Design the back and both side walls of a rainproof outdoor load center: 365 mm wide, 112 deep, at most 8 kg. x runs from the centre, y forward from the back's rear face, z up. The floor joins at z 3, the cap at 1070.5.

Back (x,z):
- 1/4 in wall screws (±145,170), (±145,1000)
- interior, 10-32: (±58,48), (±77,213.6), (±77,366), (±77,518.4), (±120,655)
- breaker, 1/4-20: (±19.05,758), (±19.05,854); bonding screw (119,672)
- 10-32 earth lug (-145,428.2), (-145,444.1); earth bars (±150,240), (±150,367)
- conduits: 2 in (-142,64), 1-1/2 in (142,64)

Sides (y,z):
- conduit, 1 to 2-1/2 in (45.5,64)
- left: 10-32 hinge screws (89,111), (89,895), 61 N each, 4 mm locating holes 13 below; keeper screw (85.5,188)
- right: 4 mm latch rivet (89,26); hook turns 88°
- inner cover's 1.5 mm edges slide up at x ±179.2, front face y 96.2

Screw tips stand 5.6 mm behind the back. 10,000 a year.

One sheet folded into a U gives the back and both sides without a seam at the rear corners. It is 1.5 mm galvanised steel DX51D, pierced, lanced and formed in a die from coil, bent on a brake and powder coated. About 0.62 m² weighs 0.62 x 1.5 x 7.85 = 7.3 kg; 2 mm sheet would weigh 9.7 kg, over the limit.

Flanges reaching 16 mm in at the top give the cap its spot welds. Holes of 7 and 8.5 mm take weld nuts. Pads embossed 6 mm at the wall screws keep the 5.6 mm screw tips off the building. The earth bars screw into drawn collars.

Two dimples on each side, 4 mm high, guide the inner cover's edge with about 0.5 mm of play in front and behind. Half-sheared pegs under the hinge screws stop the pins turning, and a lanced tab stops the latch.

Knockouts are sheared through except for ties. On the side rings the ties grow from 3 to 9 mm outward, so the inner ones give way first.

2-1/2 in conduit at the sides needs a bulge in the inner cover. The conduit is 73 mm across, so its end reaches y 45.5 + 36.5 = 82, 1.5 mm past the back of a flat cover, which stands at y 80.5 there, and its bushing is wider still. Moving the knockout back won't cure it: only 80.5 - 1.5 = 79 mm lie between the back and the flat cover, and the bushing takes over 80. The inner cover's designer is therefore asked to press the cover 10 mm forward at both sides, from x ±145 out to its edges and from the slope at its foot up to z 90. Its back then stands at y 90.5 there, and its front at y 92, still 21.5 mm behind the door's sheet. That leaves 90.5 - 45.5 = 45 mm in front of the knockout's centre and 45.5 - 1.5 = 44 mm behind it, room for a bushing up to 88 mm across. The 75.4 mm ring on both sides counts on these bulges: behind a flat cover the sides take 2 in conduit at most, and the brief's 2-1/2 in stays unmet. The die for the rings must therefore wait until the cover's designer has agreed; without the bulges the 75.4 mm ring must go from both sides.

The part in CadQuery (millimetres):

```python
"""Body. y runs backward from the back's rear face, so the brief's y values are negative here."""

import cadquery as cq

NO10 = (4.83, 0.794)
QUARTER = (6.35, 1.27)
QUARTER_CLEAR = 7
WELD_NUTS = {  # name: as sold, thread, diameter, height, hole in the sheet, thread's depth in the body
    "Sheet nut": ("round piloted projection weld nut 10-32", NO10, 11, 4, 7, 4),
    "Back nut": ("round piloted projection weld nut 1/4-20", QUARTER, 12.7, 5.2, 8.5, 5.2),
    "Hub nut": ("watertight blind ring-projection weld nut 10-32", NO10, 11, 8, 7, 6.5),
}
SHEET_NUT_HOLE, BACK_NUT_HOLE, HUB_NUT_HOLE = (nut[4] for nut in WELD_NUTS.values())
T, R = 1.5, 1.5  # sheet nearest to 16 gauge, inside bend radius
WIDTH, DEPTH, BOTTOM, TOP = 365, 112, 3, 1072
SIDE = WIDTH / 2
INSIDE = SIDE - T
CORNER = T + R + 1  # flanges end this far from a corner
WALL_TOP, WELD_FLANGE = TOP - T - CORNER, 16
CAP_TABS_X, CAP_TABS_Y = (56, 163), (-108, -5)  # weld flanges under the cap
WALL_PADS = [(x, z) for x in (-145, 145) for z in (170, 1000)]
PAD_D, PAD_H = 20, 6  # they keep nuts and screw tips off the wall
DIMPLES, DIMPLE_D, DIMPLE_H = [(-101, 1033), (-90, 1012)], 4, 4
WEDGE_AT, WEDGE, WEDGE_LEAN = (-94, 85), (10, 14, 3), 33  # lanced into the left wall: width, length, height
KNOCKOUT_H, KNOCKOUT_TIE, CUT = 1, 3, 0.1  # a slug is sheared through but for its tie; the powder coat closes the cut
SIDE_KNOCKOUT = (-45.5, 64)  # bushings to 2 in clear a flat dead front there; for 2-1/2 in it must bulge 10 forward
SIDE_RINGS = [(d, KNOCKOUT_TIE + k * T) for k, d in enumerate((34.9, 44, 50.4, 62.7, 75.4))]  # diameter, tie; the inner ties give way first
RING_TILT = 1  # each ring leans on one tie, in and out by turns
BACK_KNOCKOUTS = [((-142, 64), 62.7), ((142, 64), 50.4)]  # place, diameter
EARTH_AT = (-145, 460)
EARTH_PITCH = 15.9
EARTH_SCREWS = [(EARTH_AT[0], EARTH_AT[1] - k * EARTH_PITCH) for k in (1, 2)]
EARTH_BAR_SEATS, COLLAR_H = [(x, z) for x in (-150, 150) for z in (240, 367)], 1.3  # tapped 10-32 for two earth bar kits
STOP_AT, STOP_W, STOP_L = (-76, 17), 10, 3.5  # a tab lanced into the right wall stops the latch both ways
DOOR_SIDE = 187
KNUCKLE_BORE = 5.6
KNUCKLE_R = KNUCKLE_BORE / 2 + T
HINGE = (-DOOR_SIDE - KNUCKLE_R, -89)
HINGE_Z = (111, 895)  # the pins' screws
PEG_DOWN = 13
PEG_D = 3.6
PEG_H = 0.9
KEEPER_AT = (-85.5, 188)  # the screw that keeps the door from lifting off
LATCH_AT = (-89, 26)
TAIL_HOLE = 4.2
PITCH, ROWS, ROW_0 = 25.4, 21, 112  # 1 in plug-in breakers
ROW_Z = [ROW_0 + (k + 0.5) * PITCH for k in range(ROWS)]
BREAKER_Z = 806
POLE = 38.1
BREAKER_SCREWS = [(x * POLE / 2, y * 48) for x in (-1, 1) for y in (-1, 1)]  # they are earthed: 8 of case lies between them and the terminal pockets
MODULE_Z = ROW_Z[1::3]
BOND_AT = (119, 672)
MODULE_HOLES = [(x, -PITCH / 2) for x in (-77, 77)]
HEAD_SCREWS = [(x, 655) for x in (-120, 120)]
FOOT_SCREWS = [(x, 48) for x in (-58, 58)]
PAN_SCREWS = HEAD_SCREWS + [(x, z + y) for z in MODULE_Z[1::2] for x, y in MODULE_HOLES] + FOOT_SCREWS


def flange(plane, wall, way, start, end):
    """Weld flange bent off the top of a wall; wall is the wall's outer face, way the sign of the direction inward."""
    top = TOP - T
    return (
        cq.Workplane(plane)
        .workplane(offset=start)
        .moveTo(wall, WALL_TOP - 5)
        .lineTo(wall, top - R - T)
        .tangentArcPoint((wall + way * (R + T), top), relative=False)
        .lineTo(wall + way * WELD_FLANGE, top)
        .lineTo(wall + way * WELD_FLANGE, top - T)
        .lineTo(wall + way * (R + T), top - T)
        .tangentArcPoint((wall + way * T, top - T - R), relative=False)
        .lineTo(wall + way * T, WALL_TOP - 5)
        .close()
        .extrude(end - start)
    )


def press(body, punch, way):
    """Sheet pushed out in the shape of the punch, hollow behind."""
    return body.union(punch).cut(punch.translate(cq.Vector(*way) * -T))


def emboss(body, at, way, d, h):
    cone = cq.Solid.makeCone(d / 2 + h, d / 2, h, cq.Vector(*at), cq.Vector(*way))
    return press(body, cq.Workplane(obj=cone), way)


def half_shear(body, at, way, d, h):
    slug = cq.Workplane(cq.Plane(at, normal=way)).circle(d / 2).extrude(h)
    return press(body, slug, way)


def lance(body, plane, width, length):
    """A tab cut on three sides and turned up square; the plane lies in the middle of the sheet and the opening, its y away from the root."""
    opening = cq.Workplane(plane).box(width, length, T)
    tab = (
        cq.Workplane(plane)
        .workplane(offset=-T / 2)
        .center(0, -length / 2)
        .box(width, T, length + T / 2, centered=(True, True, False))
    )
    return body.cut(opening).union(tab)


def knockout(body, at, way, d):
    plane = cq.Plane(at, normal=way)
    tie = cq.Workplane(plane).box(KNOCKOUT_TIE, d, 2 * T, centered=(True, False, True))
    cut = (
        cq.Workplane(plane)
        .circle((d + CUT) / 2)
        .circle((d - CUT) / 2)
        .extrude(T, both=True)
        .cut(tie)
    )
    return half_shear(body, at, way, d, KNOCKOUT_H).cut(cut)


def concentric_knockout(body, place):
    """Rings round a slug, with their ties at the top; place lies in the middle of the sheet, its z outward."""
    for k, (d, tie) in enumerate(reversed(SIDE_RINGS)):
        hole = cq.Workplane().cylinder(2 * T, (d + CUT) / 2)
        body = body.cut(hole.val().moved(place))
        tilt = cq.Location((0, d / 2, 0), (1, 0, 0), -(-1) ** k * RING_TILT)
        place = place * tilt * cq.Location((0, -d / 2, 0))
        ring = (
            cq.Workplane()
            .cylinder(T, (d - CUT) / 2)
            .union(cq.Workplane(origin=(0, d / 2, 0)).box(tie, T, T - CUT))
        )
        body = body.union(cq.Workplane(obj=ring.val().moved(place)))
    return body


def bores(plane, origin, points, d):
    return cq.Workplane(plane, origin=origin).pushPoints(points).circle(d / 2).extrude(2 * T, both=True)


BACK_NUTS = [(x, BREAKER_Z + z) for x, z in BREAKER_SCREWS] + [BOND_AT]
LEFT_HOLES = [(HINGE[1], z) for z in HINGE_Z] + [KEEPER_AT]

height = WALL_TOP - BOTTOM
inner = (
    cq.Workplane("XY", origin=(0, -T - DEPTH / 2, BOTTOM))
    .box(2 * INSIDE, DEPTH, height, centered=(True, True, False))
    .edges("|Z and >Y")
    .fillet(R)
)
body = (
    cq.Workplane("XY", origin=(0, -DEPTH / 2, BOTTOM))
    .box(WIDTH, DEPTH, height, centered=(True, True, False))
    .edges("|Z and >Y")
    .fillet(R + T)
    .cut(inner)
)

for s in (-1, 1):
    body = body.union(flange("XZ", s * SIDE, -s, -CAP_TABS_Y[1], -CAP_TABS_Y[0]))
    body = body.union(flange("YZ", 0, -1, *sorted(s * v for v in CAP_TABS_X)))
    for y, z in DIMPLES:
        body = emboss(body, (s * INSIDE, y, z), (-s, 0, 0), DIMPLE_D, DIMPLE_H)
    side = cq.Plane((s * (SIDE - T / 2), *SIDE_KNOCKOUT), xDir=(0, s, 0), normal=(s, 0, 0))
    body = concentric_knockout(body, side.location)

for x, z in WALL_PADS:
    body = emboss(body, (x, 0, z), (0, 1, 0), PAD_D, PAD_H)
body = body.cut(bores("XZ", (0, PAD_H, 0), WALL_PADS, QUARTER_CLEAR))

for (x, z), d in BACK_KNOCKOUTS:
    body = knockout(body, (x, 0, z), (0, 1, 0), d)

collars = cq.Workplane("XZ").pushPoints(EARTH_BAR_SEATS).circle((NO10[0] + T) / 2).extrude(-COLLAR_H)
body = body.union(collars).cut(bores("XZ", (0, 0, 0), EARTH_BAR_SEATS, NO10[0]))

body = body.cut(bores("XZ", (0, 0, 0), BACK_NUTS, BACK_NUT_HOLE))
body = body.cut(bores("XZ", (0, 0, 0), PAN_SCREWS + EARTH_SCREWS, SHEET_NUT_HOLE))
body = body.cut(bores("YZ", (-SIDE, 0, 0), LEFT_HOLES, SHEET_NUT_HOLE))
for z in HINGE_Z:
    body = half_shear(body, (-SIDE, HINGE[1], z - PEG_DOWN), (-1, 0, 0), PEG_D, PEG_H)

width, length, height = WEDGE
lean = cq.Location((-INSIDE + height / 2, *WEDGE_AT), (1, 0, 0), -WEDGE_LEAN)
turn = cq.Location((0, 0, 0), (0, 0, 1), -90)
wedge = cq.Workplane().wedge(width, height, length, height, 0, width - height, 0)
body = press(body, cq.Workplane(obj=wedge.val().moved(lean * turn)), (1, 0, 0))

body = body.cut(bores("YZ", (SIDE, 0, 0), [LATCH_AT], TAIL_HOLE))
body = lance(body, cq.Plane((SIDE - T / 2, *STOP_AT), xDir=(0, 1, 0), normal=(-1, 0, 0)), STOP_W, STOP_L)

result = body
```
